- Delivers soap from the head of a countertop pump into a hand.
- Datum: the pump's vertical axis, and the socket's horizontal centre line, which is 196.8 mm above the counter at rest and 11 mm lower when pressed.
- Socket: 4.3 mm bore in plastic, from 4.0 to 10.2 mm off the axis, with a lead-in outside. At its floor the bore steps down to 3.7 mm.
- The head's metal cap has a 5.0 mm hole, 11 mm off the axis.
- The bottle's side is 33.5 mm off the axis. Soap must fall at least 5 mm beyond it.
- The mouth stays at least 150 mm above the counter.
- Flow: 1.7 mL in one second, of soap up to 3 Pa s. Every 0.1 bar of drag costs the hand 1.5 N.
- Up to 6 bar if blocked; brushed-metal look; 100,000 a year.

Reach and drag pull against each other here: a longer tube clears the bottle better, but costs the hand more force.

A stainless 304 tube, 4.5 mm with a 0.4 mm wall, runs straight to 25 mm, bends down by 20 degrees on a 20 mm radius and ends in a straight 12 mm tip. The mouth's centre is 43.1 mm off the axis, and its lower edge, where soap drips, is 8.8 mm outside the bottle. Pressed, that edge is still 178 mm above the counter. The radius is 4.4 diameters, easy to bend without flattening.

With 40 mm of 3.7 mm bore, the thickest soap needs 8 × 3 × 0.04 × 1.7e-6 / (π × 0.00185⁴) = 44 kPa, or 6.8 N at the hand. That is a lot, and the price of a slim spout.

The inner end is 0.2 mm tight in the socket and seals there. A 0.2 mm chamfer leads it in without shaving the plastic.

A smooth tube is not held well enough. If the plastic relaxes to a grip of about 4 MPa and soap cuts friction to 0.1, it resists a pull of only 4 × π × 4.5 × 6 × 0.1 = 34 N, and a sideways push at the mouth, 5.3 mm below the socket's line, of 34 × 2.25 / 5.3 = 14 N; a hand can give 50 N. So the tube has a knurl 2.5 mm long and 0.1 mm deep, starting 3 mm from the inner end, which bites into the socket and leaves the plain end to seal. It is rolled over a mandrel, which keeps the bore open. Its teeth stand up to 4.6 mm and pass the cap's hole; its root, at 4.4 mm, is still tight in the socket, so the plastic closes in round the teeth.

The 140 teeth, each 0.35 mm wide, bear on 140 × 0.35 × 0.1 = 4.9 mm² of plastic. At 25 MPa that holds a pull of 4.9 × 25 = 122 N, or a sideways push at the mouth of 122 × 2.25 / 5.3 = 52 N, even without friction.

The model, in CadQuery:

```python
"""Spout."""

import math

import cadquery as cq

SPOUT_D = 4.5
SPOUT_WALL = 0.4
SPOUT_RUN, SPOUT_R, SPOUT_ANGLE, SPOUT_TIP = 25, 20, 20, 12
SPOUT_ROOT = 4
TIGHT = 0.2
SEAL_L, KNURL_L, KNURL = 3, 2.5, 0.1  # the plain end, which seals; the knurl behind it, and its depth
KNURL_PITCH, TOOTH = 0.5, 0.35

bend = math.radians(SPOUT_ANGLE)
path = (
    cq.Workplane("XZ")
    .moveTo(SPOUT_ROOT, 0)
    .lineTo(SPOUT_RUN, 0)
    .threePointArc(
        (SPOUT_RUN + SPOUT_R * math.sin(bend / 2), -SPOUT_R * (1 - math.cos(bend / 2))),
        (SPOUT_RUN + SPOUT_R * math.sin(bend), -SPOUT_R * (1 - math.cos(bend))),
    )
    .polarLine(SPOUT_TIP, -SPOUT_ANGLE)
    .wire()
)

spout = (
    cq.Workplane("YZ", origin=(SPOUT_ROOT, 0, 0))
    .circle(SPOUT_D / 2)
    .circle(SPOUT_D / 2 - SPOUT_WALL)
    .sweep(path)
    .faces("<X")
    .edges(cq.selectors.RadiusNthSelector(-1))
    .chamfer(TIGHT)
)

# Knurl: rows of teeth, each turned by half a pitch; half their height is metal rolled up above the tube
root = (SPOUT_D - KNURL) / 2
knurl_x = SPOUT_ROOT + SEAL_L
teeth = round(math.pi * SPOUT_D / KNURL_PITCH)
spout = spout.cut(
    cq.Workplane("YZ", origin=(knurl_x, 0, 0)).circle(SPOUT_D).circle(root).extrude(KNURL_L)
)
for row in range(round(KNURL_L / KNURL_PITCH)):
    spout = spout.union(
        cq.Workplane("YZ", origin=(knurl_x + (row + 0.5) * KNURL_PITCH - TOOTH / 2, 0, 0))
        .polarArray(root, row % 2 * 180 / teeth, 360, teeth)
        .rect(2 * KNURL, TOOTH)
        .extrude(TOOTH)
    )

result = spout
```
